We need the fixed seat of a small air valve that blows packs off a suction cup. It should pass at least 300 Nl/min at 5 bar and shut tight at up to 7 bar.

It sits in a moulded polyamide body. Datum: the shoulder between a 9 mm bore on the supply side and a 6.4 mm bore, 3.2 mm long, on the outlet side. Air must not creep round the part.

The moving poppet has a flat nose of 6.4 mm with a hard rubber pad, 4.8 mm across, flush in its middle. When shut, the pad's face is 4.2 mm above the datum; it lifts 1 mm. A spring adds 3.8 N to the air's closing force. While the cup holds a pack, its vacuum of up to 0.85 bar stands on the outlet side. The rubber must not be cut or crushed over time. One per gripper, 500 grippers a year.

A 3 mm passage has 7.1 mm². Choked air at 5 bar gives 7.1 × 6 × 11 = 470 Nl/min in theory; with losses I expect about 350, to be tested.

Brass C360 turns cleanly, and nickel plating protects it. The sealing crown is 4 mm across outside and 3.2 mm inside, so 4.5 mm² touches the rubber. At 7 bar, with 0.85 bar of vacuum in the outlet, the air and spring press with at most 9.9 + 3.8 = 13.7 N, or 3.0 MPa. The crown stands only 0.15 mm above a 6 mm flat. If the rubber sets, the poppet's metal rim lands on that flat, and the crown goes no deeper.

The 8.85 mm head rests on the body's shoulder, where supply pressure pushes it home. Its groove takes a 7 x 1 mm O-ring, squeezed 20% in the 9 mm bore. The neck is 6.44 mm, a press fit in the 6.4 mm bore.

The model, in CadQuery:

```python
"""Blow-off seat. Valve seat of the blow-off cartridge, with its 3 mm passage.

The datum, the body's shoulder, is at z = -25.5; +z points to the poppet."""

import cadquery as cq

EDGE = 0.3  # broken edges and lead-ins
PRESS = 0.04
CONNECTOR_END = 39.92
BODY_TIP = CONNECTOR_END - 68.6
SMALL_GROOVE = 1.3
SMALL_DEPTH = 0.8
SLIP = 0.15  # play of a land beside an O-ring
PASSAGE, SEAT_Z, SEAT_CROWN, SEAT_BREAK, SEAT_FOOT = 3, -21.3, 4, 0.1, 6
SEAT_BEAD = 0.15  # 7 bar and the cup's vacuum sink the bead 0.05 into the pad, at 3.0 MPa; the poppet's rim lands on the seat's foot before it can go deeper than this
HEAD_BORE, HEAD_Z, NECK, SHANK = 9, (-25.5, -22.5), 6.4, 6


def half_section(outside, inside):
    """Half section of a round piece about Z. Both lists hold (diameter, z) corners and run upward."""
    points = [(d / 2, z) for d, z in [*outside, *inside[::-1]]]
    return cq.Workplane("XZ").polyline(points).close()


def groove(land, root, z, width):
    return [(land, z - width / 2), (root, z - width / 2), (root, z + width / 2), (land, z + width / 2)]


def foot(d, z, c=EDGE):
    """Chamfered lower end of a shaft; a negative c gives the mouth of a bore."""
    return [(d - 2 * c, z), (d, z + abs(c))]


def crown(d, z, c=EDGE):
    """Chamfered upper end of a shaft; a negative c gives the mouth of a bore."""
    return [(d, z - abs(c)), (d - 2 * c, z)]


def bead(foot_d, crown_d, z, height):
    """A valve seat at z, standing on the flat that is the valve's metal stop."""
    return [(foot_d, z - height), (crown_d + 3 * height, z - height), (crown_d, z)]


HEAD_D, HEAD_SEAL_Z = HEAD_BORE - SLIP, sum(HEAD_Z) / 2
SEAT_OUT = [  # the neck is knurled, though drawn smooth, and the supply presses the head on the body's shoulder
    *foot(NECK + PRESS, BODY_TIP, (NECK - SHANK) / 2), (NECK + PRESS, HEAD_Z[0]), *foot(HEAD_D, HEAD_Z[0], 0.2),
    *groove(HEAD_D, HEAD_BORE - 2 * SMALL_DEPTH, HEAD_SEAL_Z, SMALL_GROOVE), (HEAD_D, HEAD_Z[1]), (SEAT_FOOT, HEAD_Z[1]), *bead(SEAT_FOOT, SEAT_CROWN, SEAT_Z, SEAT_BEAD)]
SEAT_IN = [(PASSAGE, BODY_TIP), *crown(PASSAGE, SEAT_Z, -SEAT_BREAK)]

seat = half_section(SEAT_OUT, SEAT_IN).revolve(360, (0, 0, 0), (0, 1, 0))

result = seat
```
